A small metal connector box is screwed to the side of a motor, over the opening where the winding's leads come out. Coolant must not get in under it. Design the seal; 30,000 a year.

Origin at the box's centre, x along the motor. The seal lies in a pocket 40.4 mm square with 3.2 mm corners, 0.8 deep. The box's foot closes the pocket metal to metal, and the box is hollow over the middle 34.6 mm square.

Three insulated leads, 2.1 mm thick, rise through the seal's plane at x = -14.5, y = -5.5, 0 and 5.5. The metal opening's edge beneath is at x = -17, and the leads must not chafe on it. An earth lug is screwed to the pocket's floor at x = -9, y = 13. It is 7.2 wide and reaches to x = 4.

Coolant calls for nitrile rubber, and a flat shape can be cut from sheet with a steel-rule die, so NBR it is, 1 mm thick. The 0.8 mm pocket squeezes it by 20%, and the metal faces stop it from being crushed further.

The outline is 40 mm square, 0.2 mm short of the pocket on each side, so it drops in. The box's foot presses on its rim, about 2.7 mm wide, and that band does the sealing.

I leave the middle in instead of cutting a plain frame. It then serves as the leads' grommet: three 2.5 mm holes keep the wires 2.5 mm from the opening's edge, measured at their centres. These holes needn't seal, because both sides are inside the motor.

A slot of 19 x 8.4 mm leaves the earth lug free, so the lug sits on bare metal. It keeps 2.8 mm of rubber to the outer edge, so the sealing rim stays whole.

CAD program (FreeCAD, mm):

```python
"""Box gasket."""

import FreeCAD as App
import Part
from FreeCAD import Vector

gasket_t = 1
pad_w = 40.4
pad_r = 3.2
gasket_play = 0.4
earth_z = -97
earth_y = 13
power_z = -88
lead_pads = [(-45, -5.5), (-45, 0), (-45, 5.5)]
grommet_x = -14.5
grommet_hole = 2.5
lug_room = (19, 8.4, 3)


def rounded_rectangle(width, height, radius, x=0, y=0):
    """A face in XY, centred on x, y"""
    dx = width / 2 - radius
    dy = height / 2 - radius
    corners = [(dx, dy), (-dx, dy), (-dx, -dy), (dx, -dy)]
    arcs = [
        Part.makeCircle(radius, Vector(x + cx, y + cy, 0), Vector(0, 0, 1), 90 * i, 90 * (i + 1))
        for i, (cx, cy) in enumerate(corners)
    ]
    edges = []
    for i, arc in enumerate(arcs):
        following = arcs[(i + 1) % 4]
        edges += [arc, Part.makeLine(arc.Vertexes[-1].Point, following.Vertexes[0].Point)]
    return Part.Face(Part.Wire(edges))


def box_gasket_section():
    """Its rim seals. Its middle is the grommet of the phase leads, and leaves the earth lug free"""
    section = rounded_rectangle(pad_w - gasket_play, pad_w - gasket_play, pad_r)
    for _, y in lead_pads:
        hole = Part.makeCircle(grommet_hole / 2, Vector(grommet_x, y, 0))
        section = section.cut(Part.Face(Part.Wire(hole)))
    section = section.cut(rounded_rectangle(*lug_room, earth_z - power_z + lug_room[0] / 4, earth_y))
    return section.Faces[0]


gasket = box_gasket_section().extrude(Vector(0, 0, gasket_t))

result = gasket
Part.show(result)
```
